A conductor is needed from a 400 A breaker down to the lead of a transformer below it, carrying 341 A continuously in a closed cabinet at 40 °C; 300 a year. Take the lead's lower M10 bolt as datum, z up. The lead is a flat copper bar 30 wide with a second M10 bolt at z 30. The breaker's pad has its M10 thread at z 239.5, straight above, and its contact face lies in the same plane as the lead's. The pad sits in a pocket 32 wide that ends 14 above the bolt. The space in front is free for bolt heads.

Both contact faces lie in one plane, so the conductor can be a straight flat bar with no bend. It is sawn from 30 × 5 copper, drilled and tinned for lasting joints.

The 30 mm width matches the lead and leaves 1 mm each side in the breaker's pocket. Full section: 341 / 150 = 2.3 A/mm². Across an 11 mm hole it is 341 / 95 = 3.6 A/mm², but only for a few millimetres, where the joined part shares the current.

Two bolts, 30 apart, hold the lower joint, so the bar overlaps the lead fully and cannot swing. Its lower end stands 15 below the first hole. The upper end stops 12.5 above the breaker's bolt, 1.5 short of the pocket's end. The bar is 267 mm long in all.

CAD program (build123d, mm):

```python
"""Feed bar."""

from functools import cache
from build123d import *

RIGHT, LEFT, REAR, FRONT, UP, DOWN = (Vector(v) for v in ((1, 0, 0), (-1, 0, 0), (0, 1, 0), (0, -1, 0), (0, 0, 1), (0, 0, -1)))
ORIGIN = [(0, 0, 0)]
CLEAR = {3: 3.4, 4: 4.5, 5: 5.5, 6: 6.6, 8: 9, 10: 11, 12: 13.5}
BASE_Z = 90
REG_CHANNEL = (80, 35, 4)
REG_WINDOW = 480
REG_TOP = REG_WINDOW / 2 + REG_CHANNEL[0]
REGULATOR = Vector(-110, 394, BASE_Z + REG_TOP)
COMP_CHANNEL = (100, 40, 5)
COMP_WINDOW = 280
COMP_TOP = COMP_WINDOW / 2 + COMP_CHANNEL[0]
TRANSFORMER = Vector(250, REGULATOR.Y, BASE_Z + COMP_TOP)
CLEAT_H = 34
CLEAT_Z = COMP_TOP + CLEAT_H / 2
BAR_W = 30
BAR_T = 5
BAR_END, BAR_HOLES = 15, 30  # bar end 30: holes 11, 15 from the end and 30 apart
BREAKER_PAD_Z = 113.5
BREAKER_BAR_END = 12.5
BREAKER_Z = 940


def at(point, z=UP, x=None):
    """The place of a piece whose own z and x axes point these ways."""
    return Location(Plane(origin=point, x_dir=x if x is not None else REAR if abs(z.X) > 0.5 else RIGHT, z_dir=z))


def span(size, middle=0):
    return middle - size / 2, middle + size / 2


def block(x, y, z, mode=Mode.ADD):
    """A box between three pairs of limits."""
    with Locations((sum(x) / 2, sum(y) / 2, sum(z) / 2)):
        Box(abs(x[1] - x[0]), abs(y[1] - y[0]), abs(z[1] - z[0]), mode=mode)


def boss(d, length, points=ORIGIN, way=UP, mode=Mode.ADD):
    """A cylinder from each point."""
    with Locations(*[at(p, way) for p in points]):
        Cylinder(d / 2, length, align=(Align.CENTER, Align.CENTER, Align.MIN), mode=mode)


def drill(d, depth, points=ORIGIN, way=UP):
    boss(d, depth, points, way, Mode.SUBTRACT)


def flat_bar(width, t, ends, holes, size):
    """A straight bar along z, from y = 0 to its thickness."""
    with BuildPart() as bar:
        block(span(width), (0, t), ends)
        drill(CLEAR[size], t, [(0, 0, z) for z in holes], REAR)
    return bar.part


LEAD_HOLES = [TRANSFORMER.Z + CLEAT_Z + k * BAR_HOLES for k in (0, 1)]


@cache
def make_feed_bar():
    top = BREAKER_Z - BREAKER_PAD_Z - LEAD_HOLES[0]
    return flat_bar(BAR_W, BAR_T, (-BAR_END, top + BREAKER_BAR_END), [0, BAR_HOLES, top], 10)


result = make_feed_bar()
```
